Design the moving handle of a hand rivet gun. All positions are from its pivot, with the handles latched. The pivot is a 7 mm pin through a frame 20 mm wide inside. An 8.8 mm pull pin, 13.2 mm above and 2.8 mm behind, draws back a 14 mm wide jaw case that passes through the lever; the frame hides 11.3 mm round this pin. A torsion spring 13.5 mm wide sits on the pivot and pushes the lever's back from inside, 47 mm down.

The lever swings 30° open. One degree past latched it must land on a flat plate, 15 mm in front and 60 mm down. The pull is 6.2 kN, worked by up to 550 N of hand 164 mm down. The fixed handle reaches back to the pivot's line, and 10 mm must stay free for fingers. Nothing may lie over 45 mm behind or 240 mm below. A soft grip covers the lowest 90 mm. Yearly need: 50,000.

A channel of 2 mm C45 gives two cheeks for the pins and a stiff back for the hand. At 19.2 mm wide it clears the frame by 0.4 mm a side and the jaw case by 0.6 mm. It is blanked, formed and trimmed, and its pin holes are reamed in line from the heels, so the closing angle stays true.

The handle's back bows on a 260 mm radius and is 11 mm deep under the grip. Along the handle, bending is worst at the neck, about 82 mm above the hand, where the channel is 12 mm deep: 550 x 82 / 125 mm³ = 360 MPa. Annealed C45 has no margin there, so the lever is quenched and tempered, then powder-coated.

Round ears of 10.8 mm radius leave 6.3 mm of steel behind and above the 9 mm pull hole and stay hidden. The back stops below them, which lets the case through. A heel on each cheek lands flat on the plate. Small barbs on the handle's edges bite into the grip.

The part in CadQuery (millimetres):

```python
"""Lever, latched. The pivot lies at x = 25, z = 218; x runs to the rear and z up."""

from math import cos, radians, sin
import cadquery as cq

PIVOT = (25, 218)  # x, z
ARM = 13.5  # pivot to pull pin
ARM_LEAN = 12  # behind the upright, when latched
SQUEEZE = 1  # degrees that the lever shuts past latched, until its heels land on the stop
PULL_X = PIVOT[0] + ARM * sin(radians(ARM_LEAN))
NOSE_Z = PIVOT[1] + ARM * cos(radians(ARM_LEAN))
SHEET = 2
BEND_R = 5  # outside; 1.5 thicknesses inside, for C45
BODY_TOP = 249.5
LEVER_W = 19.2
BOW_R, BOW_X, BOW_Z = 260, 59, 36  # the arc of the web under the grip, and its outermost point
BOW_CENTRE = (BOW_X - BOW_R, BOW_Z)
BOW_END = -4.8  # angle on that arc at which the steel ends, on the grip's floor
BOW_START = 14
NECK_R, WEB_LEAN = 260, 3  # the reverse curve, and the straight web above it
LEVER_DEPTH = 11
LEVER_CURVE = [(35.5, 118), (31, 144), (24, 161.5), (16.5, 182), (11, 202)]
EAR_R, EAR_BLEND_R = 10.8, 5  # round the pull pin, as large as the body's cheeks cover
LEVER_HEAD_R = 22
LEVER_HEAD = (PULL_X, NOSE_Z + EAR_R - LEVER_HEAD_R)  # its arc runs into the ear at the top
LEVER_BACK, WEB_TOP, WEB_TOP_R = 36.5, 211, 2.5
EAR_END = -45  # about the pull pin; from there down to the web the cheeks end before their bends
RELIEF_X, RELIEF_Z = 46, 216  # above the web the pressing is deeper, so that the ears stay flat beside the jaw case
BARB_L, BARB_H = 4, 0.6  # on both handles' edges: they bite into the grips
LEVER_BARBS = (-2, 1)
HANDLE_LEAD = 1.5  # a chamfer at both handles' ends leads them into the grips
STOP_X, STOP_Z = 10, PIVOT[1] - 60  # the face of a plate that stands on the body's web, across the channel
HEEL_X = STOP_X + 0.1  # room for the powder coat on both faces
HEEL, HEEL_R = [(HEEL_X, STOP_Z + 6), (HEEL_X, STOP_Z - 7), (26, 167), (17, 182)], 2  # on both cheeks of the lever, as they lie on the stop
PIVOT_HOLE = 7.15
PULL_HOLE = 9
SLEEVE_END = -5.6  # angle on the lever's arc


def polar(centre, radius, angle):
    return centre[0] + radius * cos(radians(angle)), centre[1] + radius * sin(radians(angle))


def near(body, *points):
    """The edges across a side profile that lie at these points."""
    edges = body.edges("|Y")
    return body.newObject(
        [edges.edges(cq.selectors.NearestToPointSelector((x, 0, z))).val() for x, z in points]
    )


def side_view(origin=(0, 0), angle=0):
    """A workplane beside the lever, turned about its origin; extrude it by twice LEVER_W."""
    x, z = origin
    return cq.Workplane(
        cq.Plane(
            origin=(x, LEVER_W, z),
            xDir=(cos(radians(angle)), 0, sin(radians(angle))),
            normal=(0, -1, 0),
        )
    )


def lever_web():
    """The line of the lever's back, from its tip to beyond its head."""
    bow_end = polar(BOW_CENTRE, BOW_R, BOW_START)
    neck_centre = polar(bow_end, NECK_R, BOW_START)
    neck_end = polar(neck_centre, -NECK_R, WEB_LEAN)
    return (
        cq.Workplane("XZ")
        .moveTo(*polar(BOW_CENTRE, BOW_R, SLEEVE_END))
        .threePointArc(polar(BOW_CENTRE, BOW_R, (SLEEVE_END + BOW_START) / 2), bow_end)
        .threePointArc(polar(neck_centre, -NECK_R, (BOW_START + WEB_LEAN) / 2), neck_end)
        .lineTo(*polar(neck_end, 105, 90 + WEB_LEAN))
    )


def bow_plane(angle):
    """A cross-section of the lever's bow; its x runs outward from the web's back."""
    x, z = polar(BOW_CENTRE, BOW_R, angle)
    return cq.Plane(
        origin=(x, 0, z),
        xDir=(cos(radians(angle)), 0, sin(radians(angle))),
        normal=(-sin(radians(angle)), 0, cos(radians(angle))),
    )


def lever_section(front, back, inset):
    """A rectangle from front to back, with the pressing's bends at its back."""
    return (
        cq.Sketch()
        .push([((front + back) / 2, 0)])
        .rect(back - front, LEVER_W - 2 * inset)
        .reset()
        .vertices(">X")
        .fillet(BEND_R - inset)
        .reset()
    )


def lever_form(inset, depth=70):
    """The outside of the lever's pressing or, inset by the sheet, its inside."""
    channel = (
        cq.Workplane(bow_plane(SLEEVE_END))
        .placeSketch(lever_section(-depth, -inset, inset))
        .sweep(lever_web())
    )
    relief = (
        cq.Workplane("XY", origin=(0, 0, RELIEF_Z + inset))
        .placeSketch(lever_section(0, RELIEF_X - inset, inset))
        .extrude(BODY_TOP - RELIEF_Z - inset)
    )
    return channel.union(relief)


edge_r = BOW_R - LEVER_DEPTH
tip, neck = polar(BOW_CENTRE, edge_r, BOW_END), polar(BOW_CENTRE, edge_r, BOW_START)
crown, nape = polar(LEVER_HEAD, LEVER_HEAD_R, 90), polar((PULL_X, NOSE_Z), EAR_R, EAR_END)
brow, root = polar(LEVER_HEAD, LEVER_HEAD_R, 180), (LEVER_BACK, WEB_TOP)

side = (
    side_view()
    .moveTo(*neck)
    .spline(
        [*LEVER_CURVE, brow],
        tangents=[polar((0, 0), 1, 90 + BOW_START), (0, 1)],
        includeCurrent=True,
    )
    .threePointArc(polar(LEVER_HEAD, LEVER_HEAD_R, 135), crown)
    .threePointArc(polar((PULL_X, NOSE_Z), EAR_R, (90 + EAR_END) / 2), nape)
    .lineTo(*root)
    .lineTo(BOW_X + 5, WEB_TOP)
    .lineTo(*polar(BOW_CENTRE, BOW_R + 5, BOW_END))
    .lineTo(*tip)
    .threePointArc(polar(BOW_CENTRE, edge_r, (BOW_END + BOW_START) / 2), neck)
    .close()
    .extrude(2 * LEVER_W)
)
side = near(side, tip).chamfer(HANDLE_LEAD)
side = near(side, nape).fillet(EAR_BLEND_R)
side = near(side, root).fillet(WEB_TOP_R)

heel = (
    side_view(PIVOT, SQUEEZE)
    .polyline([(x - PIVOT[0], z - PIVOT[1]) for x, z in HEEL])
    .close()
    .extrude(2 * LEVER_W)
)
outline = side.union(heel).faces(">Y").val()
side = cq.Workplane(obj=cq.Solid.extrudeLinear(outline, cq.Vector(0, -2 * LEVER_W, 0)))
side = near(side, *HEEL).fillet(HEEL_R)

for angle in LEVER_BARBS:
    barb = (
        side_view(polar(BOW_CENTRE, edge_r, angle), angle)
        .polyline([(0, 0), (1, 0), (1, BARB_L), (-BARB_H, BARB_L)])
        .close()
        .extrude(2 * LEVER_W)
    )
    side = side.union(barb)

for centre, diameter in ((PIVOT, PIVOT_HOLE), ((PULL_X, NOSE_Z), PULL_HOLE)):
    side = side.cut(side_view(centre).circle(diameter / 2).extrude(2 * LEVER_W))

result = lever_form(0).cut(lever_form(SHEET)).intersect(side)
```
